A toy drone is switched on by a button in its back, which has to pass a thumb's push down to a small tactile switch (2.4 N, makes at 0.7 mm, solid at 0.9 mm). Measured up from the top of the switch's plunger, there is a cup with its floor at 4.4 mm, 10.3 mm across with a flat 4.5 mm from the axis and a 2.7 mm hole in the floor; above it lies a cover strip, glued on last, from about 7.0 to 8.0 mm, with an 8.6 mm hole. The button must not fall out or turn, a child should find it by touch, and we make 100,000 a year.

Since the strip goes on last, it can hold the button in without any clip. A 9.9 mm flange sits under the 8.6 mm hole, and a flat on the flange, 4.3 mm from the axis, keeps the sign upright in the cup.

The flange's underside rests 5.5 mm above the switch, so 1.1 mm above the cup's floor. The switch is solid after 0.9 mm, so it always makes before the flange can touch; the floor only catches a hard blow. A 2 mm stem goes through the floor and stands on the plunger.

The top stands about 0.7 mm proud of the strip and carries a ring and bar sunk 0.25 mm, which a finger can feel. It is injection moulded in blue ABS and hollow underneath, with a side wall of about 1 mm and a top of 1.3 mm, to avoid a sink mark on the visible face. A round stem would spoil this: it would be 2.2 mm thick where it meets the top, against the 0.8 mm (60% of the top) that hardly shows, and would leave a sink in the middle of the sign. So the stem is a star of three ribs, 2 mm across at the tip, each 0.7 mm thick at the top and 0.5 mm at the switch. Where they meet under the top, the star is 0.8 mm thick; a cross of two such ribs would be nearly 1 mm. The end of the sunk bar leaves only 1.05 mm of top over half of that spot, so a trace of sink may remain there, in the bar's own floor.

CAD program (CadQuery, mm):

```python
"""Power button. Heights are the drone's own: the top of the switch's plunger lies at z = 45.1."""

from math import radians, tan
import cadquery as cq

WALL = 0.9
DRAFT = 0.7  # of ribs, bosses and pins
BUTTON_D = 8
BUTTON_TOP = 53.8
BUTTON_FLANGE, BUTTON_STEM, FLANGE_LOW = 9.9, 2, 50.6
STEM_RIBS, STEM_RIB_T = (90, 210, 330), 0.5  # their angles, clear of the sign's bar, and their thickness at the switch
BOARD_Z, BOARD_T = 41.8, 0.8
BOARD_TOP = BOARD_Z + BOARD_T
SWITCH_H = 2.5


def post(d, low, top):
    """A round boss or pin, d across at top; it widens toward low."""
    height = top - low
    cone = cq.Solid.makeCone(d / 2 + height * tan(radians(DRAFT)), d / 2, height, cq.Vector(0, 0, low))
    return cq.Workplane(obj=cone)


def flange():
    """The button's flange, whose flat keeps the sign upright."""
    plane = cq.Workplane("XY", origin=(0, 0, FLANGE_LOW))
    flat = plane.center(0, -BUTTON_D / 2 - 0.3 - 1).rect(BUTTON_FLANGE, 2).extrude(WALL)
    return plane.circle(BUTTON_FLANGE / 2).extrude(WALL).cut(flat)


button = (
    post(BUTTON_D - 0.1, FLANGE_LOW, BUTTON_TOP)
    .faces(">Z")
    .edges()
    .fillet(0.4)
    .union(flange())
    .cut(post(BUTTON_D - 2.1, FLANGE_LOW, BUTTON_TOP - 1.3))
)

# the stem stands on the switch; its ribs are thin, so that the sign doesn't sink
rib_h = BUTTON_TOP - 1.3 - (BOARD_TOP + SWITCH_H)
rib_l = BUTTON_STEM / 2 + 0.1  # a little past the axis, so that the ribs overlap
growth = 2 * rib_h * tan(radians(DRAFT))
rib = (
    cq.Workplane("XY", origin=(0, 0, BOARD_TOP + SWITCH_H))
    .center(rib_l / 2 - 0.1, 0)
    .rect(rib_l, STEM_RIB_T)
    .workplane(offset=rib_h)
    .rect(rib_l + growth, STEM_RIB_T + growth)
    .loft()
)
for angle in STEM_RIBS:
    button = button.union(rib.rotate((0, 0, 0), (0, 0, 1), angle))

# the finger finds it by a sunk ring and bar
top = cq.Workplane("XY", origin=(0, 0, BUTTON_TOP))
sign = (
    top.circle(2.5)
    .circle(1.8)
    .extrude(-0.25)
    .cut(top.center(0, -2).rect(2, 2).extrude(-0.25))
    .union(top.center(0, -1.4).rect(0.7, 2.8).extrude(-0.25))
)

result = button.cut(sign)
```
